When the robot drives home, two contacts on its front meet sprung pads on the dock and pass 5 A at 29.2 V. Design one contact.

It sits in a 6 mm hole through a 3 mm ABS wall. The other contact is 29 mm away, centre to centre, and at least 12 mm must stay clear between the two. Behind the wall a 2.5 mm² lead arrives in an M5 ring terminal, 0.8 mm thick. The joint must stay tight although plastic creeps, and whoever tightens it can reach only the back. The robot never arrives quite square, and the pads wipe the contact at every docking, several times a day. Air is dry and dusty. Make 4,000 a year.

Nothing guarantees a square approach, so the face is a dome, 14 mm across, that rises 2.5 from a 1 mm rim and gives the pad a point to touch at any small angle. Two such heads leave 15 mm between them.

I turn the contact in one piece from C360 brass, which conducts well and cuts cleanly, and plate it with nickel against tarnish and wear.

The neck is knurled and 0.03 mm over the hole, but that does not keep the stud from spinning while it is tightened from behind: the knurl bites 0.015 mm a side, less than a moulded hole varies, and a lock nut can drag with over 1 N m. So the stem's end has a hexagon socket, 2.5 mm across flats and 3 deep, and a key holds the stud from behind while a ring spanner turns the nuts. The socket is drilled and broached on the lathe, and its corners leave over 0.5 mm of brass inside the thread's root. The neck is 2.4 mm long, less than the 3 mm wall, so the washer behind clamps the plastic and not the neck.

The M5 stem is 15 mm long. It takes the wall, a washer and a thin nut, then the terminal and a lock nut. The terminal is thus clamped between two nuts, metal to metal, and creep in the plastic cannot loosen it.

The model, in FreeCAD:

```python
"""Charging contact. A domed charging stud with an M5 stem and a knurled neck; knurl and thread are not drawn."""

import math

import FreeCAD as App
import Part
from FreeCAD import Vector

CONTACT_D = 14
CONTACT_HOLE = 6
PRESS = 0.03
CONTACT_CROWN, CONTACT_STEM, CONTACT_NECK = (1, 3.5), 15, (CONTACT_HOLE + PRESS, 2.4)  # heights of rim and crown; length of stem; diameter and length of neck
CONTACT_SOCKET = (2.5, 3)  # hexagon in the stem's end: across flats and deep
CONTACT_DOME = (CONTACT_D ** 2 / 4 + (CONTACT_CROWN[1] - CONTACT_CROWN[0]) ** 2) / (2 * (CONTACT_CROWN[1] - CONTACT_CROWN[0]))

r, (rim, crown), (neck, long) = CONTACT_D / 2, CONTACT_CROWN, CONTACT_NECK
points = [(0, crown), (0, -CONTACT_STEM), (1.9, -CONTACT_STEM), (2.5, 0.6 - CONTACT_STEM), (2.5, -long), (neck / 2, 0.5 - long), (neck / 2, 0), (r, 0), (r, rim)]
outline = Part.makePolygon([Vector(x, 0, z) for x, z in points])
half = math.asin(r / CONTACT_DOME) / 2
middle = Vector(CONTACT_DOME * math.sin(half), 0, crown - CONTACT_DOME * (1 - math.cos(half)))
dome = Part.Arc(Vector(r, 0, rim), middle, Vector(0, 0, crown)).toShape()
profile = Part.Face(Part.Wire(outline.Edges + [dome]))
part = profile.revolve(Vector(0, 0, 0), Vector(0, 0, 1), 360)

# a key holds the stud here while the nuts are turned
corner = CONTACT_SOCKET[0] / 2 / math.cos(math.radians(30))
hexagon = [Vector(corner * math.cos(math.radians(60 * i)), corner * math.sin(math.radians(60 * i)), -CONTACT_STEM) for i in range(6)]
socket = Part.Face(Part.makePolygon(hexagon + hexagon[:1])).extrude(Vector(0, 0, CONTACT_SOCKET[1]))

result = part.cut(socket)
Part.show(result)
```
